This plate is the middle storey of a mobile robot's frame. Origin at its centre, y to the rear.

- Below: posts at (±100, ±150). Above: posts at (±125, −75) and (±125, 120). All M6.
- Screwed down from above with M4: covers at (±209, ±25) and (±125, ±213), shoulder at (±178, ±30) and (±110, ±182), computer at (±70, −20) and (±70, 60). With M3: lidar at (±30, −140) and (±30, −80).
- A camera with its own M3 threads hangs below (±22, −203).
- A 15 mm drain tube passes at (−107, −87). Cables pass near (10, −172), (125, 40), (±100, 118), (−31, 110) and (−15, 110).

The covers leave 456 × 472 with 77 corners; front and rear are flat for 100, then crowned at radius 697. Design for 240 N down on each front upper post and 170 N on each rear one. 1,000 a year.

Nearly all of this is holes in one plane, so it's a flat laser-cut plate in S235, with the threads tapped in a jig.

The upper posts don't stand over the lower ones, so the plate bends between them. Taken as a beam between the lower posts, the worst section is beside the two side windows: 27,400 N mm on 306 mm of width, about 34 MPa at 4 mm thick. Strength would allow less; the M4 threads want the 4 mm, which gives more than five turns and saves the nuts.

The outline is 446 × 462 mm and follows the covers' crowned form, 5 mm inside them. Five windows with 10 mm corners let the cables through and take out weight; the ones at the side and rear stay clear of the posts' feet. The posts get 6.6 mm holes, the camera 3.4, and the drain tube 16, so that it passes freely.

The part in CadQuery (millimetres):

```python
"""Middle plate."""

import math
import cadquery as cq

CLEAR = {2: 2.4, 3: 3.4, 4: 4.5, 5: 5.5, 6: 6.6}  # clearance holes
BASE_PLAN = (231, 239, 80)
PLAN_FLAT, PLAN_CROWN = 50, 700
MID_T = 4
MID_OUT = -8
LOWER_POSTS = [(100, -150), (100, 150)]
UPPER_POSTS = [(125, -75), (125, 120)]
MID_WINDOWS = [(0, -170, 150, 36), (-125, 10, 70, 120), (125, 10, 70, 120), (0, 110, 224, 44), (0, 175, 160, 60)]  # x, y, width, depth
DRAIN_TUBE_D = 15
OVERFLOW_AT = (-107, -87)
COMPUTER_Y = 20
COMPUTER_HOLES = (140, 80)
LIDAR_Y = -110
LIDAR_HOLES = 60
CAMERA_HOLES = 44
CAMERA_HOLE_Y = -203
COVER_SCREWS = [(209, -25), (125, -213)]
SHOULDER_SCREWS = [(178, -30), (110, -182)]


def both_sides(points):
    return [(side * x, *rest) for x, *rest in points for side in (-1, 1)]


def four_ways(*points):
    return [(side * x, end * y) for x, y in points for end in (-1, 1) for side in (-1, 1)]


def grid(at, pitch_x, pitch_y=0):
    """Two or four places round a middle."""
    return [(at[0] + i * pitch_x / 2, at[1] + j * pitch_y / 2) for j in ((-1, 1) if pitch_y else (0,)) for i in (-1, 1)]


def front_line(plan, out=0):
    """Points along the front of a plan, grown by out, from one flank round to the other."""
    half_w, half_d, radius = plan
    swing = PLAN_CROWN - radius
    lean = math.asin((half_w - radius - PLAN_FLAT) / swing)
    corner = (half_w - radius, PLAN_CROWN - half_d - swing * math.cos(lean))
    crown = (PLAN_FLAT, PLAN_CROWN - half_d)

    def on_arc(centre, r, angle):
        return (centre[0] + r * math.sin(angle), centre[1] - r * math.cos(angle))

    side = [on_arc(corner, radius + out, angle) for angle in (math.pi / 2, (math.pi / 2 + lean) / 2, lean)]
    side += [on_arc(crown, PLAN_CROWN + out, angle) for angle in (lean / 2, 0)]
    return side + [(-x, y) for x, y in reversed(side)]


def plan_outline(plan, out=0):
    """The whole plan."""
    front = front_line(plan, out)
    back = [(-x, -y) for x, y in front]
    line = cq.Workplane("XY").moveTo(*front[0])
    for p, following in ((front, back), (back, front)):
        line = (
            line.threePointArc(p[1], p[2])
            .threePointArc(p[3], p[4])
            .lineTo(*p[5])
            .threePointArc(p[6], p[7])
            .threePointArc(p[8], p[9])
            .lineTo(*following[0])
        )
    return line.close()


COMPUTER_SCREWS = grid((0, COMPUTER_Y), *COMPUTER_HOLES)
LIDAR_SCREWS = grid((0, LIDAR_Y), LIDAR_HOLES, LIDAR_HOLES)
CAMERA_SCREWS = grid((0, CAMERA_HOLE_Y), CAMERA_HOLES)
MID_TAPS = {4: four_ways(*COVER_SCREWS, *SHOULDER_SCREWS) + COMPUTER_SCREWS, 3: LIDAR_SCREWS}
MID_HOLES = [(CLEAR[6], both_sides(LOWER_POSTS + UPPER_POSTS)), (CLEAR[3], CAMERA_SCREWS), (DRAIN_TUBE_D + 1, [OVERFLOW_AT])]

plate = plan_outline(BASE_PLAN, MID_OUT).extrude(MID_T)

for x, y, width, depth in MID_WINDOWS:
    window = cq.Workplane("XY").box(width, depth, 3 * MID_T).edges("|Z").fillet(10)
    plate = plate.cut(window.translate((x, y, MID_T / 2)))

for d, places in [*MID_HOLES, *MID_TAPS.items()]:
    plate = plate.faces(">Z").workplane(origin=(0, 0, 0)).pushPoints(places).hole(d)

result = plate
```
